An energy chain with heavy load cables ends on each side of our test head. Your part is the plate that its last link is bolted to. With two a unit we need 80 a year.

It stands against a folded bracket, a sheet 77 wide and 72 high. Take the bracket's hole pattern as datum: four 6.6 mm holes at ±18 across and ±20 in height. The lower pair fastens the plate to the bracket. The chain's end link takes M6 at the upper pair. Stay outboard of the frame's side arm, whose outer face is 45 mm from the pattern's centre; the other side is open, and so is the room above.

The chain hangs with 60 N and can tug with 100 N in any direction. The same plate should serve left and right. Acid mist again.

One flat plate, symmetric about both axes, serves both sides and cannot be fitted wrong. It is laser-cut from 5 mm 316, with no fold and no thread.

The outline is 74 × 95 mm with 4 mm corner radii. The half width of 37 keeps it 8 mm outboard of the arm's face. The height stands 11.5 mm past the bracket's sheet at top and bottom. Four 6.6 mm holes repeat the bracket's pattern.

If the link tugs square to the plate with 100 N, the upper holes act 40 mm from the lower bolts: 4 N m. Across the bolt line, less two holes, the section modulus is about 250 mm³, so the stress is 16 MPa. The thickness is there for stiffness, as the bracket behind is thinner sheet. Each long edge also has two half-round notches of 2.5 mm radius.

The part in build123d (millimetres):

```python
"""Chain plate."""

from build123d import *

PITCH = {3: 0.5, 4: 0.7, 5: 0.8, 6: 1, 8: 1.25, 10: 1.5, 12: 1, 20: 1.5}  # M12 and M20 are fine threads
CLEARANCE = {4: 4.5, 5: 5.5, 6: 6.6, 8: 9, 10: 11}
COUNTERBORE = {4: 8, 5: 10, 6: 11, 8: 14}
ARM_T = 5
CHAIN_PLATE_W = 74
CHAIN_PLATE_H = 95
BOTH = (-1, 1)


def corners(a, b):
    return [(i * a, j * b) for i in BOTH for j in BOTH]


CHAIN_HOLES = corners(18, 20)
CUT = Mode.SUBTRACT
WAYS = {"+X": (1, 0, 0), "-X": (-1, 0, 0), "+Y": (0, 1, 0), "-Y": (0, -1, 0), "+Z": (0, 0, 1), "-Z": (0, 0, -1)}
HANGING = (Align.CENTER, Align.CENTER, Align.MAX)


def on(face, level, spots):
    """Places on the face that looks that way at that level, z outward. A spot is the other two coordinates, in the order x, y, z."""
    k = "XYZ".index(face[1])
    across = (0, 1, 0) if k == 0 else (1, 0, 0)
    return [Plane((*spot[:k], level, *spot[k:]), across, WAYS[face]).location for spot in spots]


def at_y(y):
    """A sketch plane in x and z; it extrudes toward -y."""
    return Plane.XZ.offset(-y)


def boss(face, level, spots, d, length, mode=Mode.ADD):
    """Cylinders that end at that level."""
    with Locations(*on(face, level, spots)):
        Cylinder(d / 2, length, align=HANGING, mode=mode)


def hole(face, level, spots, d, depth, kind="drilled", through=True, mouth=0):
    """Holes into a face: drilled, flat (counterbore), seat (H7), tapped, or fine (tapped for a sensor). mouth: the diameter of a 90 degree countersink."""
    boss(face, level, spots, d, depth, CUT)
    if kind == "tapped" and not through:
        boss(face, level, spots, d - PITCH[d], depth + 3 * PITCH[d], CUT)
    if mouth:
        with Locations(*on(face, level, spots)):
            Cone(d / 2, mouth / 2, (mouth - d) / 2, align=HANGING, mode=CUT)


def recess(face, level, spots, d, depth):
    hole(face, level, spots, d, depth, "flat", False)


def screw_hole(face, level, spots, size, depth, sunk=0, countersunk=False):
    if sunk:
        recess(face, level, spots, COUNTERBORE[size], sunk)
    hole(face, level - sunk * sum(WAYS[face]), spots, CLEARANCE[size], depth - sunk, mouth=2.24 * size * countersunk)


with BuildPart() as plate:
    with BuildSketch(at_y(ARM_T)):
        RectangleRounded(CHAIN_PLATE_W, CHAIN_PLATE_H, 4)
        with Locations(*corners(CHAIN_PLATE_W / 2, 38)):
            Circle(2.5, mode=CUT)
    extrude(amount=ARM_T)
    screw_hole("-Y", 0, CHAIN_HOLES, 6, ARM_T)

result = plate.part
```
